This shaft carries belt drive into a hollow strain wave reducer in a robot's elbow. Positions count backward from the reducer's input face. That face is 94 mm across, with a 63 mm spigot 2.5 mm high and six M4 threads on an 80 mm circle. A ball bearing, 65 × 85 × 10, supports the shaft from 71 to 81; it is fitted from the rear, and the reducer alone fixes the shaft lengthwise. The belt pulley has a 65 mm bore and a keyway for a 3 mm key, and sits from 85 to 115.

A tube of 54 mm outside diameter passes through the whole length. It turns slowly with the forearm and must never touch. Peak torque is 5 N m, top speed 2,750 rpm, and the axis reverses constantly, so inertia counts. Quantity: 400 a year.

The inner tube and the bearing leave a thin ring to work in. A 57 mm bore clears the 54 mm tube by 1.5 mm all round, and at the pulley's seat 4 mm of wall remains. Even under the keyway, torsion is only about 0.4 MPa at 5 N m, so I choose 6061 for its low inertia, a third of steel's. It is turned from thick tube, then drilled, keyed and anodised.

The front flange matches the reducer at 94 mm. It is 6 mm thick, with a 63 mm recess, 3 mm deep, that centres it on the spigot. Behind it the body is 69 mm, which gives the bearing a 2 mm shoulder. The journal is 0.02 mm over size for a press fit. The pulley's seat is 0.09 mm under 65, so the bearing slides over it on its way in. The keyway is 1.8 mm deep and leaves about 2.2 mm above the bore.

The model, in CadQuery:

```python
"""J4 shaft."""

import cadquery as cq

TIGHT, SLIP = 0.02, 0.03  # interference of a pressed ring or diamond pin, and play of a slip or bonded fit
CLEAR = {3: 3.4, 4: 4.5, 5: 5.5, 6: 6.6, 8: 9, 10: 11, 12: 13.5}
KEY = {8: (3, 1.8, 1.4), 10: (3, 1.8, 1.4), 14: (5, 3, 2.3), 16: (5, 3, 2.3), 19: (6, 3.5, 2.8), 65: (3, 1.8, 1.4)}  # DIN 6885 keys by shaft: width and height, depth in the shaft, depth in the hub; 8 and 65 take the 3 mm key by choice, where the standard's table has 2 x 2 and 18 x 11

TEETH_W, RIM = 10, 1.5
J4_PULLEY_BORE = 65
J4_PULLEY_BEHIND = 18.5  # length of a hub behind the rim
LEDGE_X, LEDGE_T = -32, 13  # wall that carries the rear bearing
J4_BORE = 57
J4_INPUT_X = 52
J4_INPUT = 94
J4_INPUT_CIRCLE = 80
J4_BELT_X = LEDGE_X - 1 - J4_PULLEY_BEHIND - RIM - TEETH_W / 2
J4_BEARING = (65, 85, 10)
J4_SPIGOT_OUT = 63

J4_SHAFT_LENGTH = J4_INPUT_X - J4_BELT_X + TEETH_W / 2  # Z runs back from the reducer's input flange
J4_JOURNAL = (J4_INPUT_X - LEDGE_X - LEDGE_T, J4_INPUT_X - LEDGE_X - LEDGE_T + J4_BEARING[2])

# The half section (r, height); outer corners are chamfered where there is room.
lead = 0.4
flange_r = J4_INPUT / 2
body_r = 69 / 2
journal_r = (J4_BEARING[0] + TIGHT) / 2
pulley_r = (J4_PULLEY_BORE - 3 * SLIP) / 2
bore_r = J4_BORE / 2
spigot_r = J4_SPIGOT_OUT / 2
J4_SHAFT_SECTION = [
    (flange_r - lead, 0),
    (flange_r, lead),
    (flange_r, 6 - lead),
    (flange_r - lead, 6),
    (body_r, 6),
    (body_r, J4_JOURNAL[0] - lead),
    (body_r - lead, J4_JOURNAL[0]),
    (journal_r, J4_JOURNAL[0]),
    (journal_r, J4_JOURNAL[1]),
    (pulley_r, J4_JOURNAL[1]),
    (pulley_r, J4_SHAFT_LENGTH - lead),
    (pulley_r - lead, J4_SHAFT_LENGTH),
    (bore_r + lead, J4_SHAFT_LENGTH),
    (bore_r, J4_SHAFT_LENGTH - lead),
    (bore_r, 3 + lead),
    (bore_r + lead, 3),
    (spigot_r, 3),
    (spigot_r, lead),
    (spigot_r + lead, 0),
]
shaft = cq.Workplane("XZ").polyline(J4_SHAFT_SECTION).close().revolve(360, (0, 0, 0), (0, 1, 0))

J4_SHAFT_HOLES = (
    cq.Workplane("XY")
    .polarArray(J4_INPUT_CIRCLE / 2, 30, 360, 6)
    .circle(CLEAR[4] / 2)
    .extrude(6)
)

# A DIN 6885 A key on the +X side of a shaft.
key_width, key_depth, _ = KEY[J4_PULLEY_BORE]
key_low, key_high = J4_INPUT_X - LEDGE_X + 2, J4_INPUT_X - LEDGE_X + 16
key_floor = J4_PULLEY_BORE / 2 - key_depth
J4_KEY = (
    cq.Workplane("YZ", origin=(key_floor, 0, (key_low + key_high) / 2))
    .slot2D(key_high - key_low, key_width, 90)
    .extrude(key_width)
)

result = shaft.cut(J4_SHAFT_HOLES).cut(J4_KEY)
```
